Two air streams cross from a spray gun's body into a round brass baffle on its front. This part seals the joint.

- The flat faces stand 1.2 mm apart, set by metal stops. The baffle's face is 35.6 mm across.
- Positions are x, y in mm from the centre. Horn air crosses at (9.4, 10.8) through 4.2 mm in the body and 4 mm in the baffle. Atomising air crosses at (7.2, -6) through 4.8 mm in the body and 4.2 mm in the baffle.
- A 3 mm dowel crosses at (-14.5, 0), and a 12 mm threaded stem at the centre.
- Horn air must not mix with atomising air, and neither may escape outward, at up to 7 bar. Atomising air may reach the stem and dowel.
- Gun wash gets in when the front is stripped, and the part is then used again.
- Yearly need: 10,000.

Only two lines need sealing: one round the rim and one round the horn air port. Atomising air may fill the rest of the gap, so its port, the dowel and the centre need only clearance holes.

A flat sheet would spread the clamping force over the whole face. I mould the gasket in LDPE instead, as a 0.8 mm web with beads 0.7 mm wide and 1.6 mm high. The 1.2 mm gap squeezes the beads by a quarter, while the web stays 0.2 mm clear of each face. LDPE is soft enough for that and stands up to gun wash.

The rim bead is 33.4 mm inside. The horn bead is 4.6 mm inside and runs into the rim bead where the port lies close to the edge. The dowel hole, at 3.3 mm, sets the gasket's angle. It does not stop it going in face down, which would cover the horn port.

The part in CadQuery (millimetres):

```python
"""Head gasket."""

import cadquery as cq

ATOM_AT, HORN_AT, DOWEL_AT, AIR_D = (7.2, -6), (9.4, 10.8), (-14.5, 0), 4.2  # on the head's face
BAFFLE_BACK, BAFFLE_T = 1.2, 9
BAFFLE = [(35.6, BAFFLE_BACK), (37, 1.9), (37, 8.3), (35.6, BAFFLE_T)]
GASKET_HOLES = [((0, 0), 12.4), (ATOM_AT, 5), (HORN_AT, AIR_D), (DOWEL_AT, 3.3)]
GASKET_WEB, BEAD_W, BEAD_H, GASKET_BEADS = 0.8, 0.7, 1.6, [((0, 0), 33.4), (HORN_AT, 4.6)]  # round the rim and the horn port: centre, inner diameter


def washer(d, hole, thickness):
    return cq.Workplane("XY").circle(d / 2).circle(hole / 2).extrude(thickness)


gasket = cq.Workplane("XY").circle(BAFFLE[0][0] / 2)
for at, d in GASKET_HOLES:
    gasket = gasket.moveTo(*at).circle(d / 2)
gasket = gasket.extrude(GASKET_WEB / 2, both=True)

for at, d in GASKET_BEADS:
    gasket = gasket.union(washer(d + 2 * BEAD_W, d, BEAD_H).translate((*at, -BEAD_H / 2)))

result = gasket
```
